Running on a fixed hardened pin of 1.8 mm, this gear takes the drive from a 10-tooth motor pinion (module 0.2, shift +0.4, centres 6.6 mm) at 5.6 : 1 and passes it at 4 : 1 to a 60-tooth wheel (module 0.2, shift -0.3, centres 7.5 mm). From the thrust face it stands on, the motor pinion reaches from -0.55 to 0.95 mm, the 60-tooth wheel lies from 1.05 to 1.85, and another gear on the same pin rests on this one at 2.1. It turns at up to 6,700 rpm in grease and carries 0.029 N m at stall; 20,000 are needed yearly, and our shop can neither hob below module 0.3 nor grind or hone a bore under 3 mm.

The ratios give a 56-tooth wheel and a 15-tooth pinion. At stall the pinion pushes with 0.029 / 0.0015 = 19 N on a face of 0.8, about 400 MPa at its root, so it has to be hardened steel. With module 0.2 out of the hob's reach, I have wheel and pinion metal injection moulded as one piece in 16MnCr5.

The wheel is 0.8 thick, which leaves 0.25 below the 60-tooth wheel that passes over it. The pinion fills the rest of the 2.1, and its upper ends are chamfered so that the next wheel drops into mesh.

Under the pinion's roots there is only 0.4 of steel, too little for a bush. So the gear runs straight on the pin. The bore is reamed to 1.83 before hardening, and the 0.03 of play takes up what hardening moves.

The model, in FreeCAD:

```python
"""First gear."""

import math
import FreeCAD as App
import Part
from FreeCAD import Vector


class Gear:
    def __init__(self, module, teeth, shift, thinning, addendum=1, dedendum=1.25, pressure_angle=20):
        self.module = module
        self.teeth = teeth
        self.shift = shift
        self.thinning = thinning
        self.addendum = addendum
        self.dedendum = dedendum
        self.pressure_angle = pressure_angle


DEEP_ROOT = 1.4                           # in modules
WHEEL_1 = Gear(0.2, 56, -0.4, 0.05)
PINION_1 = Gear(0.2, 15, 0.4, 0, 1, DEEP_ROOT)


def pitch_r(gear):
    return gear.module * gear.teeth / 2


def tip_r(gear):
    return pitch_r(gear) + gear.module * (gear.addendum + gear.shift)


def base_r(gear):
    return pitch_r(gear) * math.cos(math.radians(gear.pressure_angle))


def root_r(gear):
    return pitch_r(gear) - gear.module * (gear.dedendum - gear.shift)


MIDDLE_PIN_D = 1.8
RUN = 0.03
LEAD_IN = 0.15
GEAR_1_L = 2.1
WHEEL_1_B = 0.8


def polar(r, angle):
    return r * math.cos(angle), r * math.sin(angle)


def half_tooth(gear, r):
    """Half the angle that an involute tooth spans at radius r; radial inside the base circle."""
    alpha = math.radians(gear.pressure_angle)
    here = math.acos(base_r(gear) / max(r, base_r(gear)))
    thickness = gear.module * (math.pi / 2 + 2 * gear.shift * math.tan(alpha)) - gear.thinning
    return thickness / (2 * pitch_r(gear)) + math.tan(alpha) - alpha - math.tan(here) + here


def root_round(gear):
    """The radius at which the flanks run into a full round that touches the root circle."""
    base, radius = base_r(gear), 0
    for _ in range(30):
        centre = root_r(gear) + radius
        radius = (radius + min(base, centre) * (math.pi / gear.teeth - half_tooth(gear, centre))) / 2
    roll = math.sqrt(max(centre ** 2 - base ** 2, 0)) - radius
    return math.hypot(base, roll) if roll > 0 else math.sqrt(centre ** 2 - radius ** 2)


def teeth(gear, z=0):
    """A toothed outline at height z, with its first tooth on +x. The roots are full rounds."""
    tip, foot, root = tip_r(gear), root_round(gear), root_r(gear)
    middle = 0.55 * foot + 0.45 * tip
    step, edges = 2 * math.pi / gear.teeth, []

    def at(r, side, tooth):
        return Vector(*polar(r, tooth * step + side * half_tooth(gear, r)), z)

    for k in range(gear.teeth):
        edges += [
            Part.Arc(at(foot, -1, k), at(middle, -1, k), at(tip, -1, k)).toShape(),
            Part.Arc(at(tip, -1, k), at(tip, 0, k), at(tip, 1, k)).toShape(),
            Part.Arc(at(tip, 1, k), at(middle, 1, k), at(foot, 1, k)).toShape(),
            Part.Arc(at(foot, 1, k), at(root, 0, k + 0.5), at(foot, -1, k + 1)).toShape(),
        ]
    return Part.Face(Part.Wire(edges))


def turned(profile):
    """A half section (radius, height) revolved about z."""
    points = [Vector(r, 0, z) for r, z in profile]
    face = Part.Face(Part.makePolygon(points + points[:1]))
    return face.revolve(Vector(0, 0, 0), Vector(0, 0, 1), 360)


def pin_bore(d, z0, z1):
    """A reamed running bore, with a lead-in at each end."""
    r = (d + RUN) / 2
    return turned([(0, z0), (r + LEAD_IN, z0), (r, z0 + LEAD_IN), (r, z1 - LEAD_IN), (r + LEAD_IN, z1), (0, z1)])


def tooth_lead_in(r, z, size):
    """The ring that chamfers the upper ends, at z, of teeth whose tips have the radius r."""
    return turned([(r - size, z), (r + 0.1, z - size - 0.1), (r + 0.1, z)])


wheel = teeth(WHEEL_1).extrude(Vector(0, 0, WHEEL_1_B))
pinion = teeth(PINION_1, WHEEL_1_B).extrude(Vector(0, 0, GEAR_1_L - WHEEL_1_B))
pinion = pinion.cut(tooth_lead_in(tip_r(PINION_1), GEAR_1_L, LEAD_IN))
gear = wheel.fuse(pinion).removeSplitter()
gear = gear.cut(pin_bore(MIDDLE_PIN_D, 0, GEAR_1_L))

result = gear
Part.show(result)
```
